Three joints of a manipulator arm have a stop peg built round a standard M16 x 40 cap screw, whose head is Ø24 and 16 mm high. Please design the piece that goes between the head and the brake disc, so that screw and piece together make the peg.

From the disc's underside: the disc is 8 mm thick with Ø16.5 holes, and a 14.8 mm nut sits on its far side. The rubber bumpers that the peg meets are Ø25 or Ø30, with their middle 17 mm below the disc. Contact must be at the same radius over the peg's whole length.

The elbow is the worst case: 100 N at 2.65 m becomes 2.9 kN at the peg's 90 mm radius. We need 120 pieces a year.

The screw head alone is too short and would sit too close to the disc to face a bumper 17 mm away. A sleeve moves it out and adds the missing length.

At Ø24 the sleeve matches the head, so the bumper meets one even cylinder. Its 14 mm length and the 16 mm head make a 30 mm peg, which reaches across the smaller bumper and most of the larger one. The length also suits the screw: 14 mm of sleeve, 8 mm of disc and 14.8 mm of nut come to 36.8 mm, so the 40 mm screw fills its nut.

The bore is Ø16.5, like the disc's hole, which leaves a 3.75 mm wall under the clamping force. It is turned from C45 bar and zinc plated, with 0.6 mm chamfers so that it seats flat.

The part in CadQuery (millimetres):

```python
"""Peg sleeve."""

import cadquery as cq

BREAK = 0.6  # lead-in chamfer on every turned edge
PEG_HOLE_D = 16.5
PEG_D = 24
PEG_SLEEVE_L = 14

result = (
    cq.Workplane("XY")
    .circle(PEG_D / 2)
    .circle(PEG_HOLE_D / 2)
    .extrude(PEG_SLEEVE_L)
    .edges("%CIRCLE")
    .chamfer(BREAK)
)
```
